A cable channel on a cleanroom robot has a long window in its back, closed by a plastic lid that is held by five screws, about 100 mm apart at most. We need the seal between them, 1,500 a year. Measured down the back from its upper edge, the window runs from 22 to 360 mm and is 41 mm wide. Round it lies a groove 2.8 mm deep: 6 mm wide along the sides, from 14.5 to 22 at the top, and from 374 down at the bottom, where it runs out at 385. The lid seats on metal level with the groove's top. Between 154 and 211 mm the back bends outward through 60° at 55 mm radius. The lid comes off for repairs.

The lid is thin and its screws are far apart, so the seal has to be soft. I choose closed-cell foam, 4 mm thick. The lid stops on metal, so the groove's 2.8 mm sets the squeeze at 30% however hard the screws are driven.

The seal is one closed frame, without joints that could leak. It is 369 mm long, 52 mm wide outside and 5 mm broad, which leaves 0.5 mm on each side of the groove for the foam to spread. It starts at 15 mm and ends at 384, just before the groove runs out.

It is cut flat on a steel-rule die from self-adhesive sheet and then laid over a form with the back's bend. The die's frame is 366 mm long outside and 356 mm inside, not 369 and 359: the foam sticks to the groove's floor, which lies 2.8 mm further inside the bend than the back's face and is 3 mm shorter there. The adhesive keeps it on the channel when the lid comes off.

CAD program (FreeCAD, mm):

```python
"""Lid gasket. A closed frame of foam, as it lies in the groove of the cable channel (the bracket) before the lid squeezes it.

The upper edge of the channel's back (the crest) lies at x = 28, z = 637; z points up, and the back faces +x.
"""

import math
import FreeCAD as App
import Part
from FreeCAD import Vector

BRACKET_TOP, BRACKET_BACK, BRACKET_HALF, BRACKET_WALL = 637, 188.5, 31, 4.5
BRACKET_SLOPE, BRACKET_CREST, BRACKET_BEND = 30, 28, 55
LID_GASKET, LID_GASKET_W, LID_GASKET_T, LID_GASKET_CORNER = (15, 384), 5, 4, 1  # its ends, width, thickness and corners
LID_GROOVE, LID_GROOVE_PLAY = 2.8, 0.5  # the lid seats on metal level with the groove's top, and squeezes the foam to the groove's depth


def slope(degrees):
    return math.tan(math.radians(degrees))


BACK_CORNER = (BRACKET_BACK, BRACKET_TOP - (BRACKET_BACK - BRACKET_CREST) * slope(BRACKET_SLOPE))
BACK_SLOPE = App.Placement(Vector(BRACKET_CREST, 0, BRACKET_TOP), App.Rotation(Vector(0, 1, 0), BRACKET_SLOPE))  # x runs down the slope

BEND_TURN = 90 - BRACKET_SLOPE
BEND_START = math.dist(BACK_CORNER, (BRACKET_CREST, BRACKET_TOP)) - BRACKET_BEND * slope(BEND_TURN / 2)
BEND_END = BEND_START + BRACKET_BEND * math.radians(BEND_TURN)


def on_back(s):
    """The place on the bracket's back so far down from the crest; x runs on down, z points out."""
    bent = min(max(s, BEND_START), BEND_END)
    turn = App.Rotation(Vector(0, 1, 0), math.degrees((bent - BEND_START) / BRACKET_BEND))
    return (BACK_SLOPE
            * App.Placement(Vector(BEND_START, 0, -BRACKET_BEND), turn)
            * App.Placement(Vector(s - bent, 0, BRACKET_BEND), App.Rotation()))


def back_strip(start, end, half, low, high):
    """A strip that follows the back round its bend, from low to high above it."""
    def edge(out):
        places = (start, BEND_START, (BEND_START + BEND_END) / 2, BEND_END, end)
        return [on_back(s).multVec(Vector(0, -half, out)) for s in places]

    a, b, c, d, e = edge(high)
    f, g, h, i, j = edge(low)[::-1]
    curves = [
        Part.LineSegment(a, b),
        Part.Arc(b, c, d),
        Part.LineSegment(d, e),
        Part.LineSegment(e, f),
        Part.LineSegment(f, g),
        Part.Arc(g, h, i),
        Part.LineSegment(i, j),
        Part.LineSegment(j, a),
    ]
    profile = Part.Face(Part.Wire([curve.toShape() for curve in curves]))
    return profile.extrude(Vector(0, 2 * half, 0))


LID_GASKET_HALF = BRACKET_HALF - BRACKET_WALL - LID_GROOVE_PLAY

(start, end), w, top = LID_GASKET, LID_GASKET_W, LID_GASKET_T - LID_GROOVE
gasket = back_strip(start, end, LID_GASKET_HALF, -LID_GROOVE, top)
gasket = gasket.cut(back_strip(start + w, end - w, LID_GASKET_HALF - w, -LID_GROOVE - 1, top + 1))
gasket = gasket.makeFillet(LID_GASKET_CORNER, [e for e in gasket.Edges if abs(e.Length - LID_GASKET_T) < 0.01])

result = gasket
Part.show(result)
```
